Each of the 36 slots in a 200 V motor stator needs insulation between the winding and the steel, 720,000 pieces a year, and the coils are drawn in by hand through the slot's 2.2 mm mouth. The stack is 80 mm long; from the stator's axis the slot runs from 44.3 to 59 mm radius, widening from 3.7 to 6.3 mm, with 0.8 mm corners at its floor. A separate wedge will later close the mouth from inside and must overlap this insulation by at least 2.5 mm; everything is then soaked in resin and runs at class F temperature.

Every tenth of a millimetre here is taken from copper, so the liner is a 0.25 mm film: about 9 mm² of a 74 mm² slot. A polyester laminate of class F stands the heat, folds hot and costs little.

It is cut flat and folded to a U with its base on the slot floor. The open side faces the mouth, so the coils drop straight in. The legs follow the slot's taper and end at 44.4 mm radius, just under the tooth tips, which gives the wedge their full height to lap.

The outside is 0.03 mm clear of the steel and its corners follow the slot's radius, so it slides in from the end. At 86 mm it stands out 3 mm beyond each end of the stack, where wire would otherwise bend over a bare steel edge.

CAD program (build123d, mm):

```python
"""Slot liner."""

import math
from build123d import *

SHEET, SHEETS = 0.5, 160  # with its varnish; sheets are added or left out by measure, and the stack is baked between stops to 80 +-0.1
STACK = SHEET * SHEETS
SLOTS = 36
TOOTH_W = 4
SLOT_TOP = 44.3
SLOT_FLOOR = 59
SLOT_R = 0.8
SLOT_PITCH = 360 / SLOTS
LINER_T, LINER_OUT, LINER_PLAY = 0.25, 3, 0.03


def outline(points, plane=Plane.XY):
    """A sketch through corners (x, y) or (x, y, corner radius)."""
    twice_area = sum(a[0] * b[1] - b[0] * a[1] for a, b in zip(points, points[1:] + points[:1]))
    points = points if twice_area > 0 else points[::-1]
    with BuildSketch(plane) as sketch:
        Polygon(*[p[:2] for p in points], align=None)
        for radius in {p[2] for p in points if len(p) > 2}:
            corners = [Vector(*p[:2]) for p in points if p[2:] == (radius,)]
            fillet([v for v in sketch.vertices() if any((Vector(v) - c).length < 1e-6 for c in corners)], radius)
    return sketch.sketch


def slot_half_width(r):
    """Between parallel teeth, r along the slot's centre line."""
    half = math.radians(SLOT_PITCH / 2)
    return r * math.tan(half) - TOOTH_W / 2 / math.cos(half)


LINER_L = STACK + 2 * LINER_OUT
LINER_TIP = SLOT_TOP + 0.1
LINER = (SLOT_FLOOR - LINER_PLAY, LINER_TIP, LINER_PLAY, SLOT_R - LINER_PLAY)


def film_side(film, depth=0):
    """Tip and corner of one leg, at a depth under the film's outer face."""
    base, tip, inset, corner = film
    base += math.copysign(depth, tip - base)
    across = (inset + depth) / math.cos(math.radians(SLOT_PITCH / 2))
    return [(tip, slot_half_width(tip) - across), (base, slot_half_width(base) - across, corner - depth)]


def film_section(film):
    outer, inner = film_side(film), film_side(film, LINER_T)
    flipped = lambda side: [(x, -y, *r) for x, y, *r in side]
    return outline(flipped(outer) + outer[::-1] + inner + flipped(inner)[::-1])


with BuildPart() as liner:
    extrude(film_section(LINER), amount=LINER_L)

result = liner.part
```
